A foot-mounted generator has to stand on a welded deck of 6 mm steel plate, in line with a gearbox shaft. Please design the support between deck and feet; one serves each pair of feet.

Datum is the generator's axis. The deck's top lies 270 mm below it and the feet's undersides 250 mm below. The hold-down holes are at 203 mm to each side. Each foot is 68 mm long along the axis, 28 mm thick, and ends 237 mm out. The bolts are M20 x 50, put in from above, and the deck has 22 mm holes under them. Nobody can reach a nut below.

Shaft torque is 350 Nm, and may double in a shock. The feet must sit flat to keep the coupling aligned. It is dry under a hood. We build 12 machines a year with two supports each, so 24.

The height is given: 270 − 250 = 20 mm. What remains is how to get a true seat and a thread on a thin deck.

I use one bar for both feet, not two pads, so that a single milling pass brings both seats to one height. It measures 474 x 68 x 20 mm, the outline of the two feet. It is cut by laser from S355 plate with 5 mm of stock, welded down, and faced and tapped after stress relief. Facing it before welding would lose the flatness that the coupling needs.

Two M20 threads go right through, 406 mm apart. The bolts enter 50 − 28 = 22 mm, so they use the full 20 mm, one bolt diameter, and their tips end in the deck's holes. The load is small: 700 Nm over 406 mm lifts one side with 1.7 kN.

CAD program (OpenSCAD, mm):

```openscad
// Generator bearer. z = 0 is its underside on the deck, 270 mm below the generator's axis; y runs along that axis.

$fn = 96;

SHAFT_H = 250;  // IEC 60072 frame 250
DECK_Z = -270;
FEET_X = 203;
FOOT_L = 68;

BEARER_T = -SHAFT_H - DECK_Z;

eps = 0.1;

// Cylinders at points of the XY plane, between two heights over it.
module boss(points, d, span) {
    for (p = points)
        translate([p[0], p[1], min(span)])
            cylinder(d = d, h = abs(span[1] - span[0]));
}

difference() {
    translate([-FEET_X - FOOT_L / 2, -FOOT_L / 2, 0])
        cube([2 * FEET_X + FOOT_L, FOOT_L, BEARER_T]);
    boss([[FEET_X, 0], [-FEET_X, 0]], 20, [-eps, BEARER_T + eps]);
}
```
